A 125 mm wheel at the front of an indoor delivery robot needs an axle. The wheel's two ball bearings have an 8 mm bore and its hub is 43 mm wide; it runs between two upright steel cheeks, each 4 mm thick with an 8.2 mm hole, whose inner faces are 44 mm apart. The wheel carries up to 600 N when the robot brakes or meets a sill, on floors that are mopped wet. Castors swivel close by, so no more than 6 mm may stand out past either cheek, and the wheel must come out for service with hand tools. We need 1,500 a year.

The axle can stand still while the bearings turn, so a plain headed pin is enough. I turn it from 303 stainless, which cuts freely and stands wet floors, in one chucking.

The shank is 7.96 mm, so it slides through the 8 mm bearings. Taking all 600 N at mid-span between cheek centres 48 mm apart gives 600 × 48 / 4 = 7,200 N mm, or about 145 MPa, which 303 carries.

A head 12 mm across and 2 mm thick stops it at one cheek. Past the other, a groove 0.75 mm wide and 6 mm across takes a standard 0.7 mm spring clip. It starts 52.4 mm under the head; the cheeks measure 52 mm outside, so 0.4 mm of play is left. The groove lies outside the span and sees no bending. The pin ends 3 mm past the cheek, with a 0.5 mm chamfer to find the holes.

The part in CadQuery (millimetres):

```python
"""Nose pin."""

import cadquery as cq

NOSE_PIN_D = 8
CHEEK_GAP = 44
CHEEK_T = 4


def turned(corners):
    """A body of revolution from (radius, place along the axis)."""
    return cq.Workplane("XZ").polyline(corners).close().revolve(360, (0, 0, 0), (0, 1, 0))


NOSE_R, NOSE_GROOVE = NOSE_PIN_D / 2 - 0.02, CHEEK_GAP + 2 * CHEEK_T + 0.4
NOSE_PIN = [(6, 2), (6, 0), (NOSE_R, 0), (NOSE_R, -NOSE_GROOVE), (3, -NOSE_GROOVE), (3, -NOSE_GROOVE - 0.75), (NOSE_R, -NOSE_GROOVE - 0.75),
            (NOSE_R, -NOSE_GROOVE - 2.1), (NOSE_R - 0.5, -NOSE_GROOVE - 2.6)]

pin = turned([(0, 2), *NOSE_PIN, (0, NOSE_PIN[-1][1])])

result = pin
```
